Two 60 x 15 mm fans, 40 g each, blow air out through the side of a robot's hood, and something has to stand them on the deck behind their vents. The vents' centres are 75 mm apart and 53 mm above the deck. A foam gasket 8 mm thick goes between fan support and hood wall, and should end up squeezed to 5.5 mm. The fans have holes on a 50 mm square. The top cover is 114 mm above the deck. Fitters work from above and from inside the hood, and have to push the unit outward against the foam before fixing it. One goes into each of 200 robots a year.

One angle carries both fans, so there is a single piece to push against the foam and fix. It is laser cut from 1.9 mm DC01, bent once and zinc plated. The upright is 89 mm high and 178 mm long, with its flat outer face towards the gasket.

Two 57 mm openings at 75 mm pitch leave 18 mm of metal between them. Each fan is held at two opposite corners by M3 screws into clinch nuts, which is enough for 40 g and halves the nuts. Their 4.2 mm holes keep almost 5 mm of metal to the opening. The nuts matter because the outer face cannot be reached once the bracket is in the hood.

The foot points inward, 34 mm deep. Its two 4.5 mm holes are 160 mm apart, outside the 135 mm that the fans take up, so a key comes straight down while the other hand pushes.

CAD program (build123d, mm):

```python
"""Fan bracket."""

import math
from build123d import *

T_POST = 1.9
CLEAR = {3: 3.4, 4: 4.5, 6: 6.6, 8: 9}  # ISO 273, medium
CLINCH_HOLE = {3: 4.2, 4: 5.4, 6: 8.7}
HOOD_Z = 268
VENT_YS, VENT_Z, VENT_D = (125, 200), 321, 57
WALL_FOOT = 34
WALL_HOLE_X = 23
FAN = 60
FAN_HOLES = 50
FAN_MOUNT_HOLES = 160
FAN_Y = sum(VENT_YS) / 2


def pair(pitch, at=(0, 0), along="y"):
    return [(at[0] + s * pitch / 2 * (along == "x"), at[1] + s * pitch / 2 * (along == "y")) for s in (1, -1)]


def outline(corners, plane=Plane.XY):
    """A face through corners (u, v) or (u, v, radius)."""
    points, ends, edges = [Vector(c[0], c[1]) for c in corners], [], []
    for k, corner in enumerate(corners):
        p = points[k]
        a, b = (points[k - 1] - p).normalized(), (points[(k + 1) % len(points)] - p).normalized()
        half, r = math.radians(a.get_angle(b)) / 2, corner[2] if len(corner) > 2 else 0
        ends.append((p + a * (r / math.tan(half)), p + (a + b).normalized() * (r / math.sin(half) - r), p + b * (r / math.tan(half))) if r else (p, p, p))
    for k, (start, middle, end) in enumerate(ends):
        if (start - ends[k - 1][2]).length > 1e-6:
            edges.append(Edge.make_line(ends[k - 1][2], start))
        if (end - start).length > 1e-6:
            edges.append(Edge.make_three_point_arc(start, middle, end))
    return plane * Face(Wire(edges))


def folded(path, t, plane=Plane.XY, r=None):
    """The section of a bent sheet: one face follows the path, the metal lies to its left, and the inside radius is r (one thickness if left out)."""
    r, points = r or t, [Vector(*p) for p in path]
    ways = [(b - a).normalized() for a, b in zip(points, points[1:])]
    near, far = [], []
    for p, a, b in zip(points, [ways[0], *ways], [*ways, ways[-1]]):
        turn, q = a.cross(b).Z, p + Vector(-a.Y - b.Y, a.X + b.X) * (t / (1 + a.dot(b)))
        radii = (0, 0) if abs(turn) < 1e-9 else (r + t, r) if turn > 0 else (r, r + t)
        near.append((p.X, p.Y, radii[0]))
        far.append((q.X, q.Y, radii[1]))
    return outline(near + far[::-1], plane)


FAN_NUTS = [(y - FAN_Y + s * FAN_HOLES / 2, VENT_Z - HOOD_Z + s * FAN_HOLES / 2) for y in VENT_YS for s in (1, -1)]
feet = FAN_MOUNT_HOLES
height = VENT_Z - HOOD_Z + FAN / 2 + 6
openings = [(y - FAN_Y, VENT_Z - HOOD_Z) for y in VENT_YS]
d = VENT_D
nuts = FAN_NUTS

with BuildPart() as bracket:
    extrude(folded([(-WALL_FOOT, 0), (0, 0), (0, height)], T_POST, Plane.XZ), feet / 2 + 9, both=True)
    with Locations(*pair(feet, (-WALL_HOLE_X, 0))):
        Hole(CLEAR[4] / 2)
    with BuildSketch(Plane.YZ):
        with Locations(*openings):
            Circle(d / 2)
        with Locations(*nuts):
            Circle(CLINCH_HOLE[3] / 2)
    extrude(amount=-T_POST, mode=Mode.SUBTRACT)

result = bracket.part
```
